Twelve of these level each robot's beam on its pedestal and let it be bolted down at the same points, so 2,400 are needed a year. Each works in a vertical M30 × 2 hole through a 25 mm plate. Measured from the plate's top face, its tip must support the beam's underside anywhere from 0 to 3 mm up. A threaded lock ring, 14 mm thick, tightens on it against the plate's underside. An M16 cap screw goes up through its middle into a nut bar inside the beam and pulls with 50 kN. It is turned by spanner from below, where the nearest obstacle is 37 mm from its axis.

Levelling and clamping at one point calls for a hollow screw. The beam sits on its tip, and the M16 screw pulls the beam down onto that same tip, so tightening does not bend the beam.

The threaded body is 42 mm long: 25 mm of plate, 14 mm of ring and 3 mm of lift. Below it is a hexagon, 40 mm across flats and 15 mm high, whose end also seats the screw's head. Turning from hexagon bar saves milling the flats, which counts at 2,400 a year.

The bore is 17.5 mm. The weakest ring is the 27 mm neck, with 332 mm² of steel: 50,000 / 332 ≈ 150 MPa. C45 carries that with room to spare. The tip is reduced to 27 mm as well, below the thread's root, so a bruised end still screws out through the plate.

CAD program (build123d, mm):

```python
"""Jack sleeve. Hollow levelling screw: its tip carries the beam, and the M16 screw through it holds the beam down.
z = 0 is the top of the hexagon; the plate's top face lies at z = 42 when the tip is level with it, and at z = 39 at full lift."""

import math
from build123d import *

XP = (1, 0, 0)
YP = (0, 1, 0)
ZP = (0, 0, 1)
CUT = Mode.SUBTRACT
CLEAR = {3: 3.4, 4: 4.5, 5: 5.5, 6: 6.6, 8: 9, 16: 17.5}
JACK_D = 30
JACK_L = 42
JACK_AF = 40
JACK_HEX = 15


def facing(points, way):
    return [Plane(p, z_dir=way).location for p in points]


def outline(points):
    """A face through corners (u, v), or (u, v, radius) where they are rounded."""
    ends = []
    for before, here, after in zip(points[-1:] + points[:-1], points, points[1:] + points[:1]):
        p = Vector(*here[:2])
        if len(here) == 2:
            ends.append((p,))
            continue
        a, b = (Vector(*before[:2]) - p).normalized(), (Vector(*after[:2]) - p).normalized()
        half = math.radians(a.get_angle(b)) / 2
        reach = here[2] / math.tan(half)
        ends.append((p + a * reach, p + (a + b).normalized() * (here[2] / math.sin(half) - here[2]), p + b * reach))
    edges = [Edge.make_three_point_arc(*e) for e in ends if len(e) == 3]
    edges += [Edge.make_line(a[-1], b[0]) for a, b in zip(ends, ends[1:] + ends[:1]) if (a[-1] - b[0]).length > 1e-6]
    return Face(Wire(edges))


def hexagon(af):
    return outline([(af / math.sqrt(3) * math.cos(k * math.pi / 3), af / math.sqrt(3) * math.sin(k * math.pi / 3)) for k in range(6)])


def slab(axis, span, *faces, mode=Mode.ADD):
    """Extrudes sketches along an axis: they are drawn in (y, z) for x, (x, z) for y and (x, y) for z."""
    plane = {"x": Plane.YZ.offset(span[0]), "y": Plane.XZ.offset(-span[0]), "z": Plane.XY.offset(span[0])}[axis]
    way = {"x": XP, "y": YP, "z": ZP}[axis]
    extrude(Sketch([plane * f for face in faces for f in face.faces()]), amount=span[1] - span[0], dir=way, mode=mode)


def turned(points, mode=Mode.ADD):
    """Revolves a half section of (radius, z) about z."""
    revolve(Plane.XZ * outline(points), Axis.Z, mode=mode)


def bore(points, way, steps):
    """Holes of one half section, (diameter, depth), that go in from faces looking toward way."""
    section = [(0, 0), *((d / 2, -z) for d, z in steps)]
    tool = Solid.revolve(Plane.XZ * outline(section + [(0, -steps[-1][1])] * bool(steps[-1][0])), 360, Axis.Z)
    add([place * tool for place in facing(points, way)], mode=CUT)


def drill(points, way, d, depth):
    bore(points, way, [(d, 0), (d, depth)])


r, relief = JACK_D / 2, JACK_D / 2 - 1.5
with BuildPart() as sleeve:
    slab("z", (-JACK_HEX, 0), hexagon(JACK_AF))
    turned([(0, 0), (relief, 0), (relief, 4), (r, 5.5), (r, JACK_L - 1.5), (relief, JACK_L), (0, JACK_L)])
    drill([(0, 0, JACK_L)], ZP, CLEAR[16], JACK_L + JACK_HEX)

result = sleeve.part
```
